- Broccoli heads travel along a sorting belt, sometimes two deep. This part strokes the upper ones off, so that the crew sees a single layer, and must not bruise them.
- The belt is 500 mm wide and runs at up to 0.38 m/s, with about 8 heads a second, mostly 130 mm across, at most 180 mm and 1 kg.
- A steel portal, 4.8 mm thick, spans the belt. Datum: its lintel's lower edge, 203 mm above the belt. The opening is 476 mm wide there and widens downward.
- Three M5 threads lie 20 mm above the datum, in the middle and 160 mm to either side.
- Wet, and washed daily; it will wear and be replaced.
- One a year, plus spares.

It has to give way to every head and still hold back a second layer, so I hang a sheet of 5 mm food-grade rubber from the portal. It ends 130 mm below the lintel, 73 mm above the belt. A head in the lower layer lifts it and slips under; one lying on top meets the flap and the lintel, and is held back until it rolls off. The lintel is steel, so bruising there has to be tested. An unslit sheet would weigh about 0.45 kg below its screws, more than a 130 mm head at about 0.4 kg, and a lone head could stall under it on the wet belt. So the flap is slit into five strips 100 mm wide, from its lower edge to 10 mm below the lintel, and a head lifts only the strips it meets: three at most, about 0.2 kg. Whether a lone head still stalls on the wet belt has to be tested too. Each slit is 1 mm wide and ends in a 6 mm round hole, or it would tear on upward.

At 500 mm it is as wide as the belt, and slightly wider than the portal's opening, so no head passes beside it. It hangs on the side that the heads leave by, where it can swing out without catching on the portal's legs.

The holes are 8.5 mm for M5 x 10 screws with 15 mm washers; plain 10 mm ones would overlap the rubber by only 0.75 mm all round, and it could pull off over them. These screws end inside the lintel; 16 mm ones would stand out 5 mm on its other side and stab the heads that it holds back. The play takes up stretch and lets a worn flap be changed quickly. The four outer corners have an 8 mm radius, so tears don't start there; the strips' corners at the slits are square. It's cut flat by laser, without any tool.

CAD program (OpenSCAD, mm):

```openscad
// Spreader flap.

$fn = 96;

RUBBER = 5;
EYELET = 8.5;
BELT_W = 500;
SPREADER_Z = [1805, 1990, 2100];
SPREADER_SCREWS = [for (k = [-1, 0, 1]) [160 * k, 2010]];
SLITS_X = [-150, -50, 50, 150];  // they part the flap into five strips
SLIT_W = 1;
SLIT_END = -13;  // a round hole ends each slit, its top 10 below the lintel, so that it doesn't tear on
SLIT_HOLE = 6;

t = RUBBER;
r = 8;
eps = 1;

module outline() {
    translate([0, -45])
        offset(r) offset(delta = -r)
            square([BELT_W, 170], center = true);
}

module bores() {
    for (p = SPREADER_SCREWS)
        translate(p - [0, SPREADER_Z[1]])
            circle(d = EYELET);
    for (x = SLITS_X)
        translate([x, SLIT_END])
            circle(d = SLIT_HOLE);
}

// they run out through the lower edge
module slots() {
    bottom = -130 - eps;
    for (x = SLITS_X)
        translate([x - SLIT_W / 2, bottom])
            square([SLIT_W, SLIT_END - bottom]);
}

linear_extrude(height = t, center = true)
    difference() {
        outline();
        bores();
        slots();
    }
```
